A single inflatable finger hangs under a slotted arm, and this part closes the finger, feeds it air and holds it to the arm. The datum is the arm's underside on the finger's axis, with x outward. The arm is 4 mm thick and 20 mm wide, with a 6.5 mm slot along x. Two M5 bolts come through it at x = -18 and 14.

A 6 mm tube rises through the slot at x = -2 from a push-in fitting, which is 10 mm in diameter, 12 mm at its collar, and stands 14 mm high on an M5 thread 4 mm long. Below, a D-shaped steel ring, 57.5 x 58 mm, has its top at z = -14.5 and M3 threads at (23.5, 0) and (-21, ±21). In its D-shaped recess, 41.5 x 42 mm, lies the finger's soft 4 mm flange, seated at z = -19.5 and to be squeezed to 3.2 mm. The finger's mouth is a D too, 26.3 x 24.4 mm, with its flat side at x = -11.8.

Air runs from -0.3 to 1.2 bar, and the finger's moment reaches 1 N m about the arm. Washed down at up to 80 °C; 300 a year.

Wells, threads and a shaped plug sit close together here, and 300 a year don't justify an injection tool. I print the cap in PA12 and seal its pores with epoxy.

A 20 mm wide pad meets the arm. Flanged brass inserts lie flush in it, so the bolts clamp metal to metal. Two lugs, 6.1 mm wide, centre the cap in the slot and keep the slot's edges off the tube. The fitting stands in a well 15.5 mm deep, so its collar ends 1.5 mm below the arm. The price is that the holder must come off to free the tube, and that neither the well nor the three screw bores, 4.5 mm deep, drain.

Underneath, a land stops on the steel ring, and a pilot reaches down to z = -16.3. That leaves the flange 3.2 mm once the land has met the ring, and extra torque adds no squeeze. A 6 mm spigot below it fills the finger's mouth, so the soft wall can't fold inward out of the clamp. The land leaves a 1.5 mm gap round its edge for a 2 mm O-ring against wash water.

The part in CadQuery (millimetres):

```python
"""Holder cap. Closes one finger, and hangs it under an arm. The fitting lies sunk below the arm's slot."""

import math
import cadquery as cq

ARM_W, SLOT_W = 20, 6.5
M3_CLEAR = 3.4
M3_BORE = 7.3
BOLT_PITCH = 32
NOSE_X, NOSE_R = 4, 13.5
HEEL, HEEL_R, FLANK_R = 13.5, 4.5, 84
RIM = 11  # cap and ring stand this far round the window, the ring's opening for the finger
PAD_H, CAP_T, SEAL_GAP, RING_T = 6, 7, 1.5, 8
PAD_X = -2
PAD_L = 44
PAD_R = 4
PAD_BLEND = 3
CAP_EDGE = 2.5
LUG_PITCH, LUG_L, LUG_H, LUG_PLAY = 17, 3.5, 2, 0.2  # two lugs centre a holder in its slot, and keep the slot's edges off the tube
LIP_T = 3
FLANGE_T = 4
FLANGE_SQUEEZE = 0.8
RECESS_W, PILOT_PLAY, LEAD_IN = 3, 0.3, 0.5
SPIGOT_L, SPIGOT_LEAD = 6, 1.6
CORD = 2  # of the O-ring, which only closes the seam against dirt and wash water; the finger's flange seals the air
CAP_SCREWS = [(23.5, 0), (-21, 21), (-21, -21)]
CAP_GRIP = 4
PORT_INSERT_D, PORT_INSERT_L, PORT_D, FITTING_SUNK = 6, 6, 4.5, 15.5  # a holder's fitting keeps its collar clear of the arm
M5_INSERT_D = 7
M5_INSERT_L = 9.5
INSERT_ROOM = 1.5
INSERT_FLANGE_D, INSERT_FLANGE_T = 10, 1  # wider than the slot and flush with the pad: the bolt clamps it to the sheet
CAP_Z = -PAD_H - CAP_T
RING_Z = CAP_Z - SEAL_GAP
FOOT_Z = RING_Z - RING_T
SEAT_Z = FOOT_Z + LIP_T
PILOT_Z = SEAT_Z + FLANGE_T - FLANGE_SQUEEZE
FACE_X = -14
ROOT_DEPTH = 30.5
FULLNESS = 2.5
FINGER_W = 30
FACE_W = 27
WALL, FLANK_WALL, FACE_WALL = 2, 2.8, 2.2
COVE = 2  # the spigot's flanks, like the finger's mouth, curve into the flat side over this width: no sharp edge starts a tear
FITTING_D, FITTING_H = 10, 11
FITTING_PLAY = 0.6
COLLAR_D = 12


def sin(degrees):
    return math.sin(math.radians(degrees))


def cos(degrees):
    return math.cos(math.radians(degrees))


HOLDER_BOLTS = [(PAD_X + k * BOLT_PITCH / 2, 0) for k in (-1, 1)]
HOLDER_PORT = (PAD_X, 0)


def d_path(grow):
    """The window's outline, grown all round: (x, y, radius of the arc that ends there), anticlockwise from the nose."""
    nose, heel = cq.Vector(NOSE_X, 0), cq.Vector(-HEEL, HEEL)
    a, b, span = FLANK_R - NOSE_R, FLANK_R - HEEL_R, (heel - nose).Length
    turn = math.atan2(heel.y - nose.y, heel.x - nose.x) + math.acos((a * a + span * span - b * b) / (2 * a * span))
    centre = nose + cq.Vector(math.cos(turn), math.sin(turn)) * a
    p, q = (centre + (c - centre).normalized() * (FLANK_R + grow) for c in (nose, heel))
    back, nose_r, flank_r, heel_r = -HEEL - HEEL_R - grow, NOSE_R + grow, FLANK_R + grow, HEEL_R + grow
    return [(p.x, p.y, nose_r), (q.x, q.y, flank_r), (back, HEEL, heel_r), (back, -HEEL, 0),
            (q.x, -q.y, heel_r), (p.x, -p.y, flank_r)]


def d_shape(grow, z=0):
    path = d_path(grow)
    shape = cq.Workplane("XY", origin=(0, 0, z)).moveTo(*path[-1][:2])
    for x, y, radius in path:
        shape = shape.radiusArc((x, y), -radius) if radius else shape.lineTo(x, y)
    return shape.close()


def finger_plug():
    """Under a cap, for each finger: the pilot that squeezes its flange, and the spigot that backs its cuff."""
    pilot = d_shape(RECESS_W - PILOT_PLAY, CAP_Z).extrude(PILOT_Z - CAP_Z).faces("<Z").edges().chamfer(LEAD_IN)
    sections = [finger_section(PILOT_Z - down, FACE_WALL + lead, ROOT_DEPTH - WALL - lead, FACE_W - 2 * (FLANK_WALL + lead), FINGER_W - 2 * (FLANK_WALL + lead))
                for down, lead in ((0, 0), (SPIGOT_L - SPIGOT_LEAD, 0), (SPIGOT_L, SPIGOT_LEAD / 2))]
    return pilot.union(cq.Workplane(obj=cq.Solid.makeLoft(sections, True)))


def finger_section(z, face, depth, face_w, width, fullness=FULLNESS, cove=COVE):
    """A D across the finger: flat at face, widest a fifth of the way up, and round at depth. Its flanks are tangent to the flat."""
    belly = face + (depth - face) / 5
    side = [(face, face_w / 2 - cove)] + [(belly + (depth - belly) * sin(a) ** (2 / fullness), width / 2 * cos(a) ** (2 / fullness)) for a in (0, 18, 42, 68)]
    points = [cq.Vector(*p) for p in side + [(depth, 0)] + [(x, -y) for x, y in reversed(side)]]
    tangents = [cq.Vector(0, cove * (0.7 + (belly - face) / 4))] * 2  # both ends of the curve run along the flat side
    back = cq.Edge.makeSpline(points, tangents=tangents, parameters=[-cove / 5, 0.8, 2, 3.2, 4.3, 5.2, 6.1, 7.2, 8.4, 9.6, 10.4 + cove / 5], scale=False)
    flat = cq.Edge.makeLine(points[-1], points[0])
    return cq.Wire.assembleEdges([back, flat]).moved(cq.Location(cq.Vector(FACE_X, 0, z)))


pad = (
    cq.Workplane("XY", origin=(PAD_X, 0, -PAD_H))
    .rect(PAD_L, ARM_W)
    .extrude(PAD_H)
    .edges("|Z")
    .fillet(PAD_R)
)
lugs = (
    cq.Workplane("XY", origin=(PAD_X, 0, 0))
    .rarray(LUG_PITCH, 1, 2, 1)
    .rect(LUG_L, SLOT_W - 2 * LUG_PLAY)
    .extrude(LUG_H)
    .faces(">Z")
    .edges()
    .chamfer(LEAD_IN)
)
land = d_shape(RIM - CORD, CAP_Z).extrude(-SEAL_GAP)  # land: carries the O-ring and stops on the ring

cap = d_shape(RIM, CAP_Z).extrude(CAP_T).faces(">Z").edges().fillet(CAP_EDGE).union(pad)
deck = cap.faces("|Z").faces(">Z[1]").val()
cap = cap.newObject(deck.innerWires()[0].Edges()).fillet(PAD_BLEND)
cap = cap.union(land).union(finger_plug()).union(lugs)
cap = (
    cap.copyWorkplane(cq.Workplane("XY"))
    .pushPoints(HOLDER_BOLTS)
    .cboreHole(M5_INSERT_D, INSERT_FLANGE_D, INSERT_FLANGE_T, M5_INSERT_L + INSERT_ROOM)
    .pushPoints(CAP_SCREWS)
    .cboreHole(M3_CLEAR, M3_BORE, -RING_Z - CAP_GRIP)
    .pushPoints([HOLDER_PORT])
    .cboreHole(FITTING_D + FITTING_PLAY, COLLAR_D + FITTING_PLAY, FITTING_SUNK - FITTING_H, FITTING_SUNK)
    .pushPoints([HOLDER_PORT])
    .cboreHole(PORT_D, PORT_INSERT_D, FITTING_SUNK + PORT_INSERT_L)
)

result = cap
```
